- In a painting robot's forearm, four leads twist by up to 180° each way over 0.68 m. This piece holds them at the far end, so that neither twist nor pull reaches the motor plugs.
- Seat: a round pocket in the forearm fork, 78 mm across and 9 mm deep, with a ledge at its floor round a 74 mm opening.
- Leads: two power leads of 6 mm and two signal leads of 5 mm, alternating round the axis. They arrive at the corners of an 8.6 mm square and may spread before the grip.
- The leads come with plugs fitted, about 15 mm across.
- No tools or screws can reach the pocket once the forearm is joined.
- Dry, indoors.
- 200 a year.

Plugs wider than the leads rule out closed holes, so each hole has a slit to the rim and its lead goes in sideways. The grip is a disc cut from 8 mm NBR sheet, which needs no mould.

The disc is 79.8 mm across for a 78 mm pocket. Pressed in, its rim loses about 5.7 mm of length. The four 0.6 mm slits take up 2.4 of that and close; the rest squeezes the rubber onto the leads. The holes are 0.5 mm smaller than their leads, 5.5 and 4.5 mm, so each lead is held all round. The pocket's ledge keeps the disc from sliding on, and no screw is needed.

The holes lie at the corners of a 25.8 mm square. That leaves about 20 mm of rubber between neighbours, enough to keep one lead's twist from loosening the next.

CAD program (build123d, mm):

```python
"""Lead grip. Holds the wrist leads where they enter the fork, so that they twist along the neck."""

import math
from build123d import *

def polar(r, angle, at=(0, 0)):
    return at[0] + r * math.cos(math.radians(angle)), at[1] + r * math.sin(math.radians(angle))


LEAD_GRIP, WRIST_LEADS = (78, 8), [(6, -4.3, -4.3), (5, 4.3, -4.3), (6, 4.3, 4.3), (5, -4.3, 4.3)]  # power and signal of J5 and J6: diameter and place
FAN = 3  # the leads lie so many times wider apart in their grip than where they arrive


def top(z):
    return Plane((0, 0, z), (1, 0, 0), (0, 0, 1))


CUT = Mode.SUBTRACT


def point_on(plane, u, v):
    flip = -1 if plane.y_dir.Y + plane.y_dir.Z < 0 else 1
    return plane.origin + plane.x_dir * u + plane.y_dir * (v * flip)


def outline(plane, corners, inset=0.0):
    """A polygon of (u, v, radius) corners with its corners rounded, drawn in by inset."""
    points = [Vector(c[0], c[1]) for c in corners]
    turn = math.copysign(1, sum(a.cross(b).Z for a, b in zip(points, points[1:] + points[:1])))
    bends = []
    for k, p in enumerate(points):
        a, b = (p - points[k - 1]).normalized(), (points[(k + 1) % len(points)] - p).normalized()
        angle = math.atan2(a.cross(b).Z, a.dot(b))
        inward = Vector(-a.Y - b.Y, a.X + b.X).normalized() * turn
        side = math.copysign(1, angle) * turn
        p = p + inward * (inset / math.cos(angle / 2))
        r = max(corners[k][2] - inset * side, 1) if corners[k][2] else 0
        reach = r * abs(math.tan(angle / 2))
        bends.append([point_on(plane, q.X, q.Y) for q in (p - a * reach, p + inward * (side * r * (1 / math.cos(angle / 2) - 1)), p + b * reach)])
    edges = []
    for bend, following in zip(bends, bends[1:] + bends[:1]):
        if (bend[0] - bend[2]).length > 1e-6:
            edges.append(Edge.make_three_point_arc(*bend))
        if (bend[2] - following[0]).length > 1e-6:
            edges.append(Edge.make_line(bend[2], following[0]))
    return Face(Wire(edges))


FEATURES = []


def note(kind, name, plane, **sizes):
    FEATURES.append(dict(kind=kind, name=name, plane=plane, **sizes))


def plate(t, shape, holes=(), windows=()):
    """A flat piece: shape is corners or a diameter, holes are (diameter, points)."""
    with BuildSketch() as flat:
        add(outline(top(0), shape)) if isinstance(shape, list) else Circle(shape / 2)
        for d, points in holes:
            with Locations(*points):
                Circle(d / 2, mode=CUT)
        for window in windows:
            add(outline(top(0), window), mode=CUT)
    note("flat", "blank", top(0), face=flat.sketch.face(), t=t)
    extrude(flat.sketch, t)


seat = LEAD_GRIP[0]
cables = [(d, FAN * y, FAN * z) for d, y, z in WRIST_LEADS]

slits = [[(*polar(r, math.degrees(math.atan2(y, x)), polar(side, math.degrees(math.atan2(y, x)) + 90, (x, y))), 0) for r, side in ((0, -0.3), (seat, -0.3), (seat, 0.3), (0, 0.3))]
         for _, x, y in cables]
with BuildPart() as grip:
    plate(LEAD_GRIP[1], seat + 1.8, [(d - 0.5, [(x, y)]) for d, x, y in cables], slits)

result = grip.part
```
